800 a year are needed of this roller, which turns a toothed belt round at the far end of a linear axis.

The belt is 9 mm wide with 3 mm pitch, and its teeth face the roller. At the motor end its pitch line runs at 11.46 mm radius; both spans must stay parallel. The teeth reach 1.53 mm inside the pitch line. At rest each span pulls with 60 N, so the roller carries 120 N. When the motor pulls the carriage toward the roller with its peak of 115 N, the short run from carriage to motor goes slack and both spans at the roller pull with 115 N, so it then carries 230 N. It turns at up to 667 rpm and reverses often.

It runs on two 685 ball bearings (5 × 11 × 5 mm) on a fixed 5 mm pin. Between their inner rings sits a spacer 2 mm long and 6.8 mm across, and outside each a 1 mm shim. The fork's cheeks are 14.2 mm apart, and its window gives 15 mm of room from the pin's axis; the window's corners, between cheeks and ends, are rounded to 3.3 mm. The belt must not wander off.

The belt's teeth ride on a plain surface here, so their tips set the diameter: 2 × (11.46 − 1.53) = 19.86 mm. I turn it to 19.8 mm, and the two spans stay parallel. No teeth need to be cut.

Flanges 26 mm across keep the belt on track. They stand 10.3 mm apart for the 9 mm belt, and the roller is 12.7 mm long overall, leaving 0.75 mm to each cheek. In the window the flange's radius of 13 mm leaves 2 mm to the ends. The tightest place is the window's rounded corners, which the flange's edge clears by 0.4 mm.

The bearings press in from both ends against a 2 mm web, the same length as the spacer between their inner rings, so pressing them home does not load the balls sideways. The web's 9.8 mm hole clears the spacer. The seats are 10.99 mm for a light press fit.

Aluminium 6061 keeps the reversing mass low; 4.4 mm of wall round the bearings is ample for 230 N. The surface is anodised and the seats are masked.

The model, in build123d:

```python
"""Idler roller. A flanged roller, with a shoulder between its two bearings 685."""

from build123d import *

UP = (0, 0, 1)
DOWN = (0, 0, -1)


def both(half):
    return (-half, half)


LEAD_IN = 0.4
PULLEY_FLANGE_D = 26
PULLEY_FACE = 10.3
PULLEY_L = 12.7
IDLER_D = 19.8
IDLER_BORE = 10.99
IDLER_WEB = 2
IDLER_WEB_D = 9.8
CUT = Mode.SUBTRACT
ON_BASE = (Align.CENTER, Align.CENTER, Align.MIN)
UNDER_TOP = (Align.CENTER, Align.CENTER, Align.MAX)


def facing(point, out, along=None):
    """A place whose z points along out."""
    return Plane(origin=point, x_dir=along, z_dir=out).location


def rod(d, zs, at=(0, 0), mode=Mode.ADD):
    """An upright cylinder between two heights."""
    with Locations((*at, min(zs))):
        Cylinder(d / 2, abs(zs[1] - zs[0]), align=ON_BASE, mode=mode)


def drilled(d, depth, out, points):
    """Holes into the face that looks along out."""
    with Locations(*[facing(p, out) for p in points]):
        Cylinder(d / 2, depth, align=UNDER_TOP, mode=CUT)


def countersunk(d, mouth, out, points):
    with Locations(*[facing(p, out) for p in points]):
        Cone(d / 2, mouth / 2, (mouth - d) / 2, align=UNDER_TOP, mode=CUT)


def seat(d, depth, out, points):
    """Reamed or bored holes with a lead-in."""
    drilled(d, depth, out, points)
    countersunk(d, d + 2 * LEAD_IN, out, points)


with BuildPart() as roller:
    rod(PULLEY_FLANGE_D, both(PULLEY_L / 2))
    rod(PULLEY_FLANGE_D, both(PULLEY_FACE / 2), mode=CUT)
    rod(IDLER_D, both(PULLEY_FACE / 2))
    rod(IDLER_WEB_D, both(PULLEY_L / 2), mode=CUT)
    for out in (UP, DOWN):
        seat(IDLER_BORE, (PULLEY_L - IDLER_WEB) / 2, out, [(0, 0, out[2] * PULLEY_L / 2)])

result = roller.part
```
